- Body of a screw-down drain valve behind the front wall of a water bath.
- Datum: the wall's outer face, on the valve's axis; depths run inward. The wall is 0.8 mm thick.
- A threaded bonnet comes through the wall and clamps the body to it: M16 x 1 to depth 6.5, then a 13.8 mm nose to depth 12. The nose has a 1.5 mm O-ring at depth 10, in a groove with an 11.6 mm floor.
- The stem's disc, 10.4 mm across, has its face at depth 20.4 when shut and 17.4 when open. It carries a rubber washer 8 mm across and 2 mm thick, to be squeezed by 20%.
- Hoses of 8 mm bore: inlet on the axis from behind, outlet square to it at depth 17.
- Water to 100 °C at 2 kPa.
- 3,000 pieces yearly.

Two barbs, a thread and a seat in one piece suit moulding, and 3,000 a year pays for the tool. PPS with 40% glass fibre keeps its shape in water at 100 °C.

The seat is a pocket 9 mm across and 1.6 mm deep. The 2 mm washer is squeezed by 0.4 mm, then the disc lands on the pocket's rim. Forcing the stem therefore cannot crush the washer.

The chamber is about 14 mm across where the O-ring runs, which squeezes the ring by 20%. A cone after the thread leads the ring in, so the thread does not cut it.

The main walls are about 2.5 mm thick, to cool evenly. With a 1 mm bevel on its rear edge, the end around the seat would be 4.6 mm thick, and might sink or hold voids. The bevel is therefore 4 mm, which leaves about 3.3 mm, still a third more than the main walls. The front end is 21 mm across and bears on the wall around the bonnet. Both barbs are 15 mm long, 8 mm at the root and 9 at the ridge. Their bores taper so that the core pins pull out; the side outlet needs its own pin.

The model, in FreeCAD:

```python
"""Valve body. z = 0 is the wall's outer face and z points outward, so depths are negative."""

import FreeCAD as App
import Part
from FreeCAD import Vector

T = 0.8
HOSE_ID = 8
BARB_L = 15
BARB_D = 9
BORE = 6
BONNET_D = 16
BONNET_THREAD = 6.5
CHAMBER_R = 7
SEAT_Z = -22
POCKET_D = 9
WASHER_T = 2
SEAT_SET = 0.4
SPOUT_Z, SPOUT_L, BODY_L = -17, 13, 25
WASHER_Z = SEAT_Z - SEAT_SET
DISC_Z = WASHER_Z + WASHER_T  # the disc lands on the rim of the washer's pocket, which limits the squeeze


def turned(*points):
    """A round body about z from its half section (radius, z)."""
    outline = [Vector(x, 0, z) for x, z in points]
    face = Part.Face(Part.makePolygon(outline + outline[:1]))
    return face.revolve(Vector(0, 0, 0), Vector(0, 0, 1), 360)


def barb_line(z):
    """Half section of a barb for 8 mm hose, from its root at z downward."""
    return [(HOSE_ID / 2, z), (HOSE_ID / 2, z - BARB_L + 6), (BARB_D / 2, z - BARB_L + 5), (BARB_D / 2, z - BARB_L + 4.5), (HOSE_ID / 2 - 0.1, z - BARB_L)]


r, end, bore = BONNET_D / 2, -BODY_L - BARB_L, -BONNET_THREAD - 0.5
side = App.Placement(Vector(0, 0, SPOUT_Z), App.Rotation(Vector(1, 0, 0), -90)).toMatrix()

body = turned((0, -T), (10.5, -T), (10.5, bore - 1), (9.5, bore - 3), (9.5, 4 - BODY_L), (5.5, -BODY_L), *barb_line(-BODY_L), (0, end))  # the rear bevel thins the end around the seat
spout = turned((0, 0), (5.5, 0), (5.5, -SPOUT_L), *barb_line(-SPOUT_L), (0, -SPOUT_L - BARB_L)).transformed(side)
body = body.fuse(spout).removeSplitter()

# root of the inlet barb
rings = [e for e in body.Edges if isinstance(e.Curve, Part.Circle) and abs(e.Curve.Center.z + BODY_L) < 1e-4]
body = body.makeFillet(0.5, [min(rings, key=lambda e: e.Curve.Radius)])

body = body.cut(turned((0, -T), (r + 0.2, -T), (r + 0.2, -1.8), (r, -2), (r, bore), (CHAMBER_R + 0.45, bore), (CHAMBER_R + 0.02, bore - 1.2),  # thread, lead-in, chamber and pocket
                       (CHAMBER_R - 0.1, DISC_Z), (POCKET_D / 2, DISC_Z), (POCKET_D / 2 - 0.05, SEAT_Z), (2.8, SEAT_Z), (BORE / 2, end), (0, end)))
body = body.cut(turned((0, 0), (2.7, 0), (BORE / 2, -SPOUT_L - BARB_L), (0, -SPOUT_L - BARB_L)).transformed(side))

result = body.removeSplitter()
Part.show(result)
```
